This part joins a drive wheel to its axle on a 45 kg indoor robot. Wheel and hub come off the axle together for a tyre change.

- Datum: the end of the belt pulley's boss, which the part bears on. Distances run outward from it.
- Axle: 12 mm, ending at 29.5 mm. A 15 mm washer screwed to its end must clamp the hub, not the axle.
- Key: 4 mm wide with round ends, from 6 to 22 mm, standing 1.5 mm out of the axle.
- Wheel: 30 mm wide from the datum, bore 25 mm. Its web lies from 8 to 16 mm, with four 5.5 mm holes on a 41 mm circle. The recess inside the web is 78 mm across.
- M5 x 16 screws enter from the outer side.
- Loads: 3.2 N m drive torque; 441 N if the whole robot stands on one wheel.
- 400 a year.

Everything here is round about one axis, so I turn the hub from 6061 bar and broach the keyway.

Its length is 30 mm, half a millimetre more than the axle reaches, so the end washer pulls on the hub. The flange is 8 mm thick and fills the space between pulley and web. That gives the M5 screws 8 mm of thread. At 54 mm across it leaves 4 mm of metal outside the threads and sits freely in the wheel's recess. Beyond the flange a stem of just under 25 mm centres the wheel, so the screws do not have to.

The keyway is 1.8 mm deep, which clears the key's top by 0.3 mm. At 3.2 N m the key pushes with 3.2 / 0.006 = 533 N on its straight flank of 1.5 x 12 mm, or 30 MPa. Aluminium takes that without a steel insert.

The model, in CadQuery:

```python
"""Wheel hub."""

import cadquery as cq

TRACK = 340
WHEEL_W = 30
BEARING_BORE = 12
BEARING_W = 10
HOUSING_X = 89
HOUSING_LIP = 3
KEY = (4, 16)
HUB_D, HUB_FLANGE, HUB_PCD, HUB_KEYWAY = 25, (54, 8), 41, 1.8
PULLEY_L = 23

BEARING_X = HOUSING_X + HOUSING_LIP
PULLEY_X = BEARING_X + 4 * BEARING_W
HUB_X = PULLEY_X + PULLEY_L
HUB_L = (TRACK + WHEEL_W) / 2 - HUB_X


def keyed_bore(d, width, depth, length):
    bore = cq.Workplane("XY").circle(d / 2).extrude(length)
    keyway = cq.Workplane("XY").box(d / 2 + depth, width, length, centered=(False, True, False))
    return bore.union(keyway)


r, flange = HUB_D / 2 - 0.02, HUB_FLANGE[0] / 2
hub = (
    cq.Workplane("XZ")
    .polyline([(0, 0), (flange, 0), (flange, HUB_FLANGE[1]), (r, HUB_FLANGE[1]), (r, HUB_L - 1), (r - 1, HUB_L), (0, HUB_L)])
    .close()
    .revolve(360, (0, 0), (0, 1))
    .cut(keyed_bore(BEARING_BORE, KEY[0], HUB_KEYWAY, HUB_L))
)
bolt_holes = cq.Workplane("XY").polarArray(HUB_PCD / 2, 45, 360, 4).circle(2.5).extrude(HUB_FLANGE[1])

result = hub.cut(bolt_holes)
```
